A rope beam is made of two steel channels, back to back with a gap between them. At one end only the nearer channel can be fastened to the column. The farther one must hand its load across the gap.

- Channels: 200 mm high, webs 8 mm thick, backs 60 mm apart, ends flush.
- Load to hand over: up to 11 kN, vertical, varying with every ride.
- Free room: a rope wheel turns in the gap, and its rim begins 116 mm from the beam's end.
- Indoors; the joint is never undone. Two a year.

The shortest way across is a block that fills the gap at the very end. It is S235 flat bar, 60 x 20 mm, sawn to 200 mm, stood upright between the webs and welded to both.

It is as high as the channels, so the welds run over their full height and the farther channel can't twist away at top or bottom. The load is small for it: 11 kN on 20 x 200 mm is 2.8 MPa in shear, and bending, with the whole 60 mm gap as its lever, adds 5 MPa at the nearer channel.

At 20 mm thick it ends 96 mm short of the wheel. Flat bar of the gap's own width leaves one dimension to cut, and there are no holes.

The part in CadQuery (millimetres):

```python
"""Beam tie. Only one channel of a short beam meets the column; this carries the other"""

import cadquery as cq

CHEEK_GAP = 60
FOOT_T = 20
BEAM = (200, 70, 8)

length = BEAM[0]

result = cq.Workplane("XY").rect(FOOT_T, CHEEK_GAP).extrude(length)
```
